We need a plug that closes the rod end of a small air cylinder, guides the rod and stops the piston. Take the piston-side face as Z 0.

The cylinder's bore is 16 mm and opens at 30° to 16.8 mm over its last 0.69 mm, ending at Z 2.62. There the guide head lies on the cylinder. The head has a seat 10 mm in diameter and 1.5 mm deep, and the plug centres the two on each other. Screws must clamp head and cylinder face to face, never on the plug. The plug must not fall into the bore.

A hardened rod of 4.96 mm slides through it, greased. Seal the bore with a 14 × 1 O-ring and the rod with a 5 × 1. An air hole in the bore's wall reaches up to Z 0.34 and must stay below the seal. At 8 bar the piston's 7 mm boss lands with 161 N. Quantity: 1,000 a year.

The plug is also the rod's bearing, so I choose brass, which runs well on hardened steel and turns cleanly. Rod bore, both grooves, seat and spigot are cut in one chucking and so stay concentric.

The rod bore is 5.0 mm, which gives 0.04 mm of play. It runs through the full 4.02 mm length, with the rod's groove in the middle and a bearing land on each side. That groove is 6.7 mm in diameter and squeezes the sliding ring by only 13%, for low drag. The outer ring does not move, so its 14.4 mm groove squeezes it by 20%. It starts at Z 0.5, above the air hole.

The spigot is 9.95 mm in diameter and 1.4 mm long, so it centres without touching the seat's floor. The rim flares to 16.4 mm and cannot pass the bore. It starts 0.1 mm above the bore's cone, so the screws close on the head's face and not on the plug.

CAD program (OpenSCAD, mm):

```openscad
// Cylinder plug. Origin: the face that the piston stops on.

$fn = 96;

edge = 0.3;             // chamfer of outside edges and of large hole mouths
small_edge = 0.2;
gap = 0.1;              // beside a milled or turned piece
block_h = 14.5;
bore_d = 16;
well_z = 2.2;
seat_d = 16.8;          // the bore's lead-in for the seals, which also keeps the plug from dropping
seat_angle = 30;
spigot_d = 10;          // the plug centres the cylinder on the head
spigot_h = 1.4;
spigot_play = 0.05;
lever_ratio = 1.2;
jaw_stroke = 4;
lost_motion = 0.15;     // the play of a pivot and two tips, which the piston makes up for
piston_h = 4.7;
plug_groove_d = 14.4;
rod_groove_d = 6.7;
small_groove_w = 1.3;
plug_land = 0.5;
plug_play = 0.05;       // its rim is also clear of the lead-in, so the screws seat the cylinder on the head
rod_bore_d = 5;
jaw_travel = jaw_stroke + lost_motion;
piston_stroke = jaw_travel * lever_ratio;
rod_z = well_z + piston_h;
plug_z = rod_z + piston_stroke;
plug_h = block_h - plug_z;
seat_h = (seat_d - bore_d) / 2 / tan(seat_angle);
rim_h = seat_h - gap;

r = (bore_d - plug_play) / 2;
spigot_r = (spigot_d - spigot_play) / 2;
rod_bore_r = rod_bore_d / 2;
top = plug_h + spigot_h;
rim_r = r + (rim_h - small_edge) * tan(seat_angle);

module plug_profile() {
    difference() {
        polygon([
            [rod_bore_r + edge, 0],
            [r - small_edge, 0],
            [r, small_edge],
            [r, plug_h - rim_h],
            [rim_r, plug_h - small_edge],
            [rim_r, plug_h],
            [spigot_r, plug_h],
            [spigot_r, top - edge],
            [spigot_r - edge, top],
            [rod_bore_r + edge, top],
            [rod_bore_r, top - edge],
            [rod_bore_r, edge]
        ]);
        // grooves of the two O-rings
        translate([plug_groove_d / 2, plug_land])
            square([r, small_groove_w]);
        translate([0, (top - small_groove_w) / 2])
            square([rod_groove_d / 2, small_groove_w]);
    }
}

rotate_extrude()
    plug_profile();
```
